- Lets an M3 screw clamp hard through a soft plastic piece, and keeps that piece from lifting off. Used at the feet and the camera mount of a drone.
- Number needed: 18,000 a year.
- The soft piece is 3.6 mm thick at the screw, with a 4.6 mm hole, and should be nipped only lightly.
- At the feet it sits in a recess 7.2 mm wide.
- There an M3 x 14 screw passes it and then 7.5 mm of arm. The screw should enter the motor by at least 2 mm and never more than 3.5.
- It must stay in the soft piece during handling.
- Screw clamp: about 1,000 N. Lift from the soft piece: about 10 N.
- Wet grass and grit.

This is a small flanged tube, wanted by the thousand, so it comes off a bar lathe in 6061-T6 and is anodised against the wet.

Length matters most. At 4 mm, with a 0.5 mm flange, there is 3.5 mm under the flange for 3.6 mm of soft plastic: a nip of 0.1. The same 4 mm leaves 14 - 7.5 - 4 = 2.5 mm of screw in the motor, inside the allowed range.

The sleeve is 4.8 mm across, 0.2 more than the hole, so it stays put when pressed in. With a 3.2 mm bore its section is π/4 x (4.8² - 3.2²) = 10 mm², and the clamp puts 100 MPa on it, against a yield of about 240. The flange is 7 mm across, the most that drops freely into the recess, and overhangs the sleeve by 1.1 mm all round.

The model, in FreeCAD:

```python
"""Limiter."""

import FreeCAD as App
import Part
from FreeCAD import Vector

M3_CLEAR = 3.2
LIMITER_D = 4.8
LIMITER_L = 4
FLANGE_D = 7
FLANGE_T = 0.5

body = Part.makeCylinder(LIMITER_D / 2, LIMITER_L)
flange = Part.makeCylinder(FLANGE_D / 2, FLANGE_T, Vector(0, 0, LIMITER_L - FLANGE_T))
bore = Part.makeCylinder(M3_CLEAR / 2, LIMITER_L)

result = body.fuse(flange).cut(bore).removeSplitter()
Part.show(result)
```
